- Joins the two track units of a small tracked cart under its hull, near the front, and carries the hull on them.
- Datum: the cart's middle plane. Bolting plates, 102 mm long and 52 mm high, close both ends; their inner faces lie at ±287 mm. A dowel slot in the middle of each, 12 mm long and 8.3 mm high, opens into the member and vents it while it is welded.
- Two hull rails, 40 mm wide and centred at ±135 mm, rest on top. Their undersides are 220 mm above the ground.
- Nothing may hang lower than 150 mm above the ground. A battery tray begins 49 mm behind the member's centre line.
- Worst load: 1,950 N upward at the middle of one track, 323 mm from the datum.
- Rain, mud and stones from below.
- 50 a year.

The member works as a beam that overhangs the hull rails. The track's force acts 323 - 155 = 168 mm outside a rail's outer face, so 1,950 N bends it with 328 N m.

I take 40 x 40 mm square tube with a 1.5 mm wall. Its section modulus is about 2.75 cm³, which gives 119 MPa, half the yield of S235. A closed section also resists the twist when one track climbs a stone.

The 40 mm width matches the hull rails, and the flat top gives them a seat without packing. The underside comes to 180 mm above the ground, 30 mm clear of the limit. The 52 mm plates leave 6 mm above and below the tube for a weld bead.

The piece is a plain length of 574 mm, sawn square at both ends. It has no holes, so nothing weakens it where the rails sit.

The part in CadQuery (millimetres):

```python
"""Front cross member. Runs along X from one sawn end at X = 0; the cart's middle plane is at X = 287."""

import cadquery as cq

TRACK_Y = 323
TUBE = 40
LIGHT_T = 1.5
PAD_OUTS = (-TUBE / 2, -1.5 * TUBE)
PAD = (102, 30, 10)
FLANGE = (102, 52, 6)
CROSS_LS = [2 * (TRACK_Y + out - PAD[2] - FLANGE[2]) for out in PAD_OUTS]
length = CROSS_LS[0]
wall = LIGHT_T
width = TUBE
height = TUBE

bore = (
    cq.Workplane("YZ")
    .rect(width - 2 * wall, height - 2 * wall)
    .extrude(length)
    .edges("|X")
    .fillet(wall)
)

result = (
    cq.Workplane("YZ")
    .rect(width, height)
    .extrude(length)
    .edges("|X")
    .fillet(2 * wall)
    .cut(bore)
)
```
